- Circuit card that joins eight signal pairs of a cable to a switch's card-edge socket. This brief covers its outline.
- Datum: the plug's shoulder. "Ahead" is toward the socket.
- Socket: takes a 1.0 mm card with 17 contacts a side at 0.8 pitch; the card's front edge stands 30.5 ahead.
- Housing: two facing grooves, 1.25 wide, floors 14.85 apart. Each floor has two windows, 4.5 long and 1.4 wide, centred 6.25 and 19 ahead. Nothing may stand beyond 16.7 overall there.
- Rear: a wire holder with a 1.1 mm slot bottoms on the card's edge, 20 behind the datum. A web 1.9 wide and 2 deep crosses the slot at mid-height.
- Load: 40 N along the card at each mating, kept off the solder joints.
- Indoors; 800,000 a year.

The socket sets a 1.0 mm board, so I use FR4, routed to shape and bevelled. It is 50.5 long and 14.6 high, which leaves 0.125 mm at each groove floor.

The 40 N needs a positive stop. Four tabs, 4.3 long, sit in the windows with 0.2 mm of play. They stand out 0.9 mm, to 16.4 overall, inside the 16.7 allowed. Their flanks share about 1.9 mm², so the bearing stress is 21 MPa. A router leaves a round inside corner that would hold a flank off its window's edge, so each root is relieved by 0.3 mm. Small chamfers of 0.3 lead the tabs in.

The front edge is bevelled at 20 degrees over 0.9 mm on both faces to spread the contacts, and its corners are cut by 1 mm. At the rear, a notch 2 wide and 3 deep takes the web with 0.1 mm of play. Its round end starts only 2 mm in, so the web's square corners fit.

The part in OpenSCAD (millimetres):

```openscad
// Paddle card.

$fn = 96;

WINDOW_YS = [-6.25, -19];
CARD_T = 1;
CARD_H = 14.6;
CARD_TIP_Y = -30.5;
CARD_CORNER = 1;
BEVEL = 0.9;
BEVEL_ANGLE = 20;
TAB_L = 4.3;
TAB_H = 0.9;
// the tabs' roots are relieved, so that their flanks bear
TAB_LEAD = 0.3;
RELIEF_R = 0.5;
RELIEF = 0.3;
CARD_REAR_Y = 20;
KEY_W = 2;
KEY_L = 3;

// x runs from the plug's shoulder toward the cable, so "ahead" is -x; y runs up from the card's mid-height.
module card_outline() {
    relief_x = TAB_L / 2 + RELIEF_R;
    relief_y = CARD_H / 2 + RELIEF_R - RELIEF;

    difference() {
        card_blank();
        for (y = WINDOW_YS, i = [-1, 1], j = [-1, 1])
            translate([y + i * relief_x, j * relief_y])
                circle(r = RELIEF_R);
        key_slot();
    }
    for (y = WINDOW_YS)
        translate([y, 0])
            tabs();
}

module card_blank() {
    polygon([
        [CARD_TIP_Y, -CARD_H / 2 + CARD_CORNER],
        [CARD_TIP_Y + CARD_CORNER, -CARD_H / 2],
        [CARD_REAR_Y, -CARD_H / 2],
        [CARD_REAR_Y, CARD_H / 2],
        [CARD_TIP_Y + CARD_CORNER, CARD_H / 2],
        [CARD_TIP_Y, CARD_H / 2 - CARD_CORNER]
    ]);
}

// One bar across the card makes a pair of tabs.
module tabs() {
    h = CARD_H + 2 * TAB_H;
    hull() {
        square([TAB_L, h - 2 * TAB_LEAD], center = true);
        square([TAB_L - 2 * TAB_LEAD, h], center = true);
    }
}

module key_slot() {
    hull()
        for (i = [-1, 1])
            translate([CARD_REAR_Y + i * (KEY_L - KEY_W / 2), 0])
                circle(d = KEY_W);
}

drop = BEVEL * tan(BEVEL_ANGLE);

// The slope runs on past the card's faces at both ends.
module bevel_profile() {
    polygon([
        [CARD_TIP_Y - BEVEL, -drop],
        [CARD_TIP_Y + 2 * BEVEL, -drop],
        [CARD_TIP_Y - BEVEL, 2 * drop]
    ]);
}

module bevels() {
    rotate([90, 0, 0])
        linear_extrude(height = 2 * CARD_H, center = true) {
            bevel_profile();
            translate([0, CARD_T])
                mirror([0, 1])
                    bevel_profile();
        }
}

difference() {
    linear_extrude(height = CARD_T)
        card_outline();
    bevels();
}
```
